The right foot of a seated toy bear stands on the table in front of the belly, and a child folds and fixes it. Datum: the inner heel corner on the table; x outward, y forward from the belly, z up, in mm.

- Belly: flat card, 1.5 thick, reaching x 32. It has a slot 13.5 wide x 1.8 high, centred at x 14.5, z 26.75.
- Tape on the belly must be pressed by a finger after the foot is in place.
- An arm sweeps over the foot, nowhere lower than z 32.
- A lamp 5.8 across hangs at x -5.5.
- Room forward: 41.
- The robot weighs about 130 g. Quantity: 10,000 a year.

The foot has to be fixed from outside once its box is closed, and that shapes the folding. It is die-cut from 1.5 mm E flute. The toe stays flat, the sides fold back from it, and top and sole fold from the outer side.

The top ends in a 13 mm tab that reaches 6 mm into the belly's slot and sets the height. Below it, a 14 mm wide heel flap lies flat on the belly and takes the tape. A 14 mm hole in the sole lets a finger in to press that flap home.

At 27.5 mm high the foot stays more than 4 mm under the sweeping arm. It is 27.5 mm wide, inside the belly's edge, and 29 mm long. Its inner side stays at the datum, which leaves 2.6 mm to the lamp. The toe's upper and lower edges are wavy to spare fingers.

CAD program (build123d, mm):

```python
"""Right foot. Origin: the brief's datum, but here outward is -x and forward is -y."""

import math
from build123d import *

T = 1.5
FOLD_R = T  # inside radius of a crease
BEND = FOLD_R + T  # from a crease's outer corner to where the board lies flat
TAPE = 0.1  # double-sided tape, drawn as a gap wherever a flap lies on its own piece
LAP = T + TAPE  # one layer of board with its tape
RELIEF = 0.5  # cut between two creases that meet
FLAP_START = BEND + 2 * RELIEF  # from a corner to the flap beside it
FLAP = 9  # tuck and glue flaps
FLAP_TIP = 4  # bevel that leads a flap in
TAB_OUT, TAB_TIP = 6, 1.5
WAVE_PITCH, WAVE_R, WAVE_DEEP = 2.2, 1.1, 0.3  # wavy safety edge
SLIT_FROM, SLIT_TO = 15, 40  # degrees; a slit takes their difference, centred on the crease's ridge
PERF_PITCH, PERF_LAND = 14, 6  # only the creases below and behind are perforated
FOOT_W = 27.5
FOOT_L = 29
FOOT_H = 27.5
FOOT_TAB, FOOT_TAB_X = 13, 14.5
FOOT_TOP_INSET, FOOT_TOP_BACK, FOOT_TOP_GAP = 3.5, 2, 1  # the top's seams at the inner side, the toe and the belly
HEEL_FLAP, SOLE_HOLE_D = 14, 14  # a finger presses the heel's tape through the sole
SIDES = (1, -1)


def across(plane, at):
    """The plane moved to a coordinate along its normal axis, and the way in which that coordinate grows."""
    way = Vector(*map(abs, plane.z_dir))
    return Plane(way * at, plane.x_dir, plane.z_dir), way


def strip(plane, line, span, bevel=(0, 0)):
    """A strip of board, creased square at each corner of line and lying inside the first one; span is its width."""
    points = [Vector(point) for point in line]
    runs = [(b - a).normalized() for a, b in zip(points, points[1:])]
    turns = [round(a.cross(b).Z) for a, b in zip(runs, runs[1:])]
    inward = [run.rotate(Axis.Z, 90 * turns[0]) * T for run in runs]
    lining = [p + shift for p, shift in zip(points, [inward[0], *(a + b for a, b in zip(inward, inward[1:])), inward[-1]])]
    plane, way = across(plane, span[0])
    with BuildPart() as board:
        with BuildSketch(plane) as section:
            Polygon(*(points + lining[::-1])[::turns[0]], align=None)
            for point, inner, turn in zip(points[1:], lining[1:], turns):
                radii = (BEND, FOLD_R) if turn == turns[0] else (FOLD_R, BEND)
                for corner, radius in zip((point, inner), radii):
                    fillet(section.vertices().sort_by_distance(corner)[0], radius)
        extrude(amount=span[1] - span[0], dir=way)
        for end, size in zip((0, -1), bevel):
            if size:
                tip = plane.from_local_coords((points[end] + lining[end]) / 2)
                tips = (tip, tip + way * (span[1] - span[0]))
                chamfer([board.edges().sort_by(lambda edge: (edge.center() - at).length)[0] for at in tips], size)
    return board.part


def block(x, y, z):
    """What lies between two x, two y and two z: a flat field of board, or a cut-out."""
    with BuildPart() as field:
        with Locations(tuple(sum(span) / 2 for span in (x, y, z))):
            Box(*(abs(b - a) for a, b in (x, y, z)))
    return field.part


def symmetric(side):
    """An outline from the corners of its +x half."""
    with BuildSketch() as outline:
        Polygon(*side, *[(-x, y) for x, y in side[::-1]], align=None)
    return outline.sketch


def tab(width, length=TAB_OUT):
    """A tab that stands on the origin and points to +y, with a tapered tip."""
    taper = min(TAB_TIP, length / 4)
    return symmetric([(width / 2, 0), (width / 2, length - 2 * taper), (width / 2 - taper, length)])


def waves(start, end):
    """The scallops of a wavy edge from start to end, with the board on its left."""
    start, end = Vector(start), Vector(end)
    run, count = (end - start).normalized(), int((end - start).length / WAVE_PITCH)
    middle = (start + end) / 2 + run.rotate(Axis.Z, -90) * (WAVE_R - WAVE_DEEP)
    with BuildSketch() as scallops:
        with Locations(*[middle + run * WAVE_PITCH * (k - (count - 1) / 2) for k in range(count)]):
            Circle(WAVE_R)
    return scallops.sketch


def perforations(part, where=lambda middle: True):
    """Slits along the ridge of the creases of part that where picks by their middles; the board folds on them."""
    rays = [Vector(1.5 * BEND, 0).rotate(Axis.Z, s * (SLIT_TO - SLIT_FROM) / 2) for s in SIDES]
    with BuildPart() as cuts:
        for crease in part.faces().filter_by(GeomType.CYLINDER):
            axis, ridge = crease.axis_of_rotation, crease.center()
            middle = axis.position + axis.direction * (ridge - axis.position).dot(axis.direction)
            if not (math.isclose((ridge - middle).length, BEND) and where(ridge)):
                continue
            length = max(edge.length for edge in crease.edges().filter_by(GeomType.LINE))
            plane, count = Plane(middle, ridge - middle, axis.direction), round(length / PERF_PITCH)
            for k in range(count):
                with BuildSketch(plane.offset(length * ((k + 0.5) / count - 0.5))):
                    Polygon((0, 0), *rays[::-1], align=None)
                extrude(amount=(length / count - PERF_LAND) / 2, both=True)
    return cuts.part


def make_left_foot():
    """A box whose top and sole fold from the outer side. Origin: the inner heel corner, on the table."""
    w, toe, h = FOOT_W, -FOOT_L, FOOT_H
    rim, top_front = h - LAP, toe + FOOT_TOP_BACK
    corner = h - BEND - TAPE - RELIEF
    with BuildPart() as foot:
        add(strip(Plane.XY, [(0, 0), (0, toe), (w, toe), (w, -BEND)], (BEND, rim - BEND)))
        add(strip(Plane.XY, [(0, toe + BEND + RELIEF), (0, toe), (w - BEND, toe)], (0, rim)))
        add(strip(Plane.XY, [(BEND, toe), (w, toe), (w, toe + BEND + RELIEF)], (0, corner)))
        add(block((0, T), (toe + BEND, 0), (0, BEND)))
        add(block((w - T, w), (toe + BEND, -BEND), (BEND, h - BEND)))
        add(strip(Plane.XZ, [(FOOT_TOP_INSET, h), (w, h), (w, h - BEND - TAPE)], (top_front, -FOOT_TOP_GAP)))
        # dust flap under the top, sole with its tuck, and heel flap that is taped to the belly
        add(strip(Plane.XZ, [(0, FLAP), (0, rim), (FLAP, rim)], (toe + FLAP_START, 0), (0, FLAP_TIP)))
        add(strip(Plane.XZ, [(w, FLAP), (w, 0), (LAP, 0), (LAP, FLAP)], (toe + FLAP_START, -FLAP_START), (0, FLAP_TIP)))
        add(strip(Plane.XY, [(w, -FLAP), (w, 0), (w - HEEL_FLAP, 0)], (BEND + RELIEF, corner), (0, FLAP_TIP)))
        add(perforations(foot.part, lambda at: at.Z < BEND or at.Y > -BEND), mode=Mode.SUBTRACT)
        with BuildSketch(Plane.XY.offset(h)):
            with Locations((FOOT_TAB_X, -FOOT_TOP_GAP)):
                add(tab(FOOT_TAB, TAB_OUT + FOOT_TOP_GAP))
        extrude(amount=-T)
        with BuildSketch(Plane.XY.offset(h)):
            add(waves((FOOT_TOP_INSET, top_front), (w - BEND, top_front)))
            add(waves((FOOT_TOP_INSET, -FOOT_TOP_GAP), (FOOT_TOP_INSET, top_front)))
        extrude(amount=-T, mode=Mode.SUBTRACT)
        with BuildSketch(Plane.XZ.offset(-toe)):
            add(waves((BEND, 0), (w - BEND, 0)))
            add(waves((w - BEND, rim), (BEND, rim)))
        extrude(amount=-T, mode=Mode.SUBTRACT)
        with Locations(((w + LAP) / 2, toe / 2, T)):
            Hole(SOLE_HOLE_D / 2, T)
    return foot.part


with BuildPart() as foot:
    add(make_left_foot())
    mirror(about=Plane.YZ, mode=Mode.REPLACE)

result = foot.part
```
